Left and right motor brackets of a kit car meet at its centreline, and this piece joins them. Measure from the point midway between them.

- Two hexagon stubs point at each other on one crosswise line: 6.2 mm over the flats, 6.4 over their crush beads. Their tips are 5.1 mm from the middle, their shoulders 13.6 mm.
- If the car is lifted by one wheel, the joint carries 220 N mm of bending.
- A battery, 14.3 mm across, lies lengthwise on top; its underside must rest 4.85 mm above the stubs' axis.
- An upright post stands 6.6 mm away on one side.
- Pupils should be able to push another kit rod in, lengthwise to the car.
- Joined by hand. Two per car make 40,000 a year.

A sleeve does the joining: 27 mm long, so it just fits between the shoulders, with a twelve-point socket 8.7 mm deep in each end. The stubs enter 8.4 mm. The holes are 6.28 mm over the flats, so only the beads grip.

Between the sockets 9.6 mm remains, enough for a crosswise twelve-point hole with about 1.3 mm of wall to each socket. A block round that hole is 9.7 mm high, and its flat top carries the battery at 4.85 mm. Round bosses lengthen the hole to 12.4 mm overall, which leaves 0.4 mm to the post.

It is moulded in ABS. The cross hole lies along the pull and is drafted from its middle; a side core forms each socket. The sleeve's wall is about 1.2 mm at the hole's points, and 220 N mm over roughly 59 mm³ gives about 4 MPa.

The model, in FreeCAD:

```python
"""Coupler. A sleeve along x that joins the stubs of two motor brackets, with a cross hole along z, lengthwise to the car; y is up."""

import math

import FreeCAD as App
import Part
from FreeCAD import Vector

FLATS = 6.2  # across a shaft's flats
PUSH_PLAY = 0.08  # a hole is this much larger than its shaft: only the beads grip
STAR_CORNER = 0.7
FIT_DRAFT = 0.55
COUPLER_L, COUPLER_R, COUPLER_SOCKET = 27, 4.85, 8.7
COUPLER_BLOCK_L, COUPLER_BLOCK_W, COUPLER_BOSS_L = 13, 10.4, 12.4


def polar(radius, angle):
    a = math.radians(angle)
    return Vector(radius * math.cos(a), radius * math.sin(a), 0)


def outline(corners, z):
    """A closed wire at height z through arcs and points, joined by lines."""
    edges = []
    for i, corner in enumerate(corners):
        if len(corner) == 3:
            edges.append(Part.Arc(*corner).toShape())
        following = corners[(i + 1) % len(corners)]
        edges.append(Part.LineSegment(corner[-1], following[0]).toShape())
    wire = Part.Wire(edges)
    wire.translate(Vector(0, 0, z))
    return wire


def star(z=0, inset=0):
    """The twelve-point hole."""
    flat = (FLATS + PUSH_PLAY) / 2 - inset
    radius = STAR_CORNER - inset
    corners = []
    for turn in range(0, 360, 30):
        center = polar((flat - radius) / math.cos(math.radians(30)), turn)
        corners.append([center + polar(radius, turn + a) for a in (-30, 0, 30)])
        corners.append([polar(flat / math.cos(math.radians(15)), turn + 15)])
    return outline(corners, z)


def block(z=0, inset=0):
    x, y = COUPLER_BLOCK_L / 2 - 1, COUPLER_R - 1
    corners = []
    for cx, cy, turn in ((x, y, 45), (-x, y, 135), (-x, -y, 225), (x, -y, 315)):
        corners.append([Vector(cx, cy, 0) + polar(1 - inset, turn + a) for a in (-45, 0, 45)])
    return outline(corners, z)


def drafted(profile, half, taper):
    """A solid from z = -half to half, tapered both ways from the middle."""
    inset = half * math.tan(math.radians(taper))
    return Part.makeLoft([profile(-half, inset), profile(), profile(half, inset)], True, True)


coupler = Part.makeCylinder(COUPLER_R - 0.1, COUPLER_L, Vector(-COUPLER_L / 2, 0, 0), Vector(1, 0, 0))
boss_h = (COUPLER_BOSS_L - COUPLER_BLOCK_W) / 2
boss_r = COUPLER_R - 0.1
bosses = [
    Part.makeCone(
        boss_r,
        boss_r - boss_h * math.tan(math.radians(5)),
        boss_h,
        Vector(0, 0, side * COUPLER_BLOCK_W / 2),
        Vector(0, 0, side),
    )
    for side in (1, -1)
]
coupler = coupler.multiFuse([drafted(block, COUPLER_BLOCK_W / 2, 0.6)] + bosses).removeSplitter()

coupler = coupler.cut(drafted(star, COUPLER_BOSS_L / 2, -FIT_DRAFT))
for angle in (90, -90):
    socket = Part.Face(star(COUPLER_L / 2 - COUPLER_SOCKET)).extrude(Vector(0, 0, COUPLER_SOCKET))
    socket.rotate(Vector(0, 0, 0), Vector(0, 1, 0), angle)
    coupler = coupler.cut(socket)

result = coupler
Part.show(result)
```
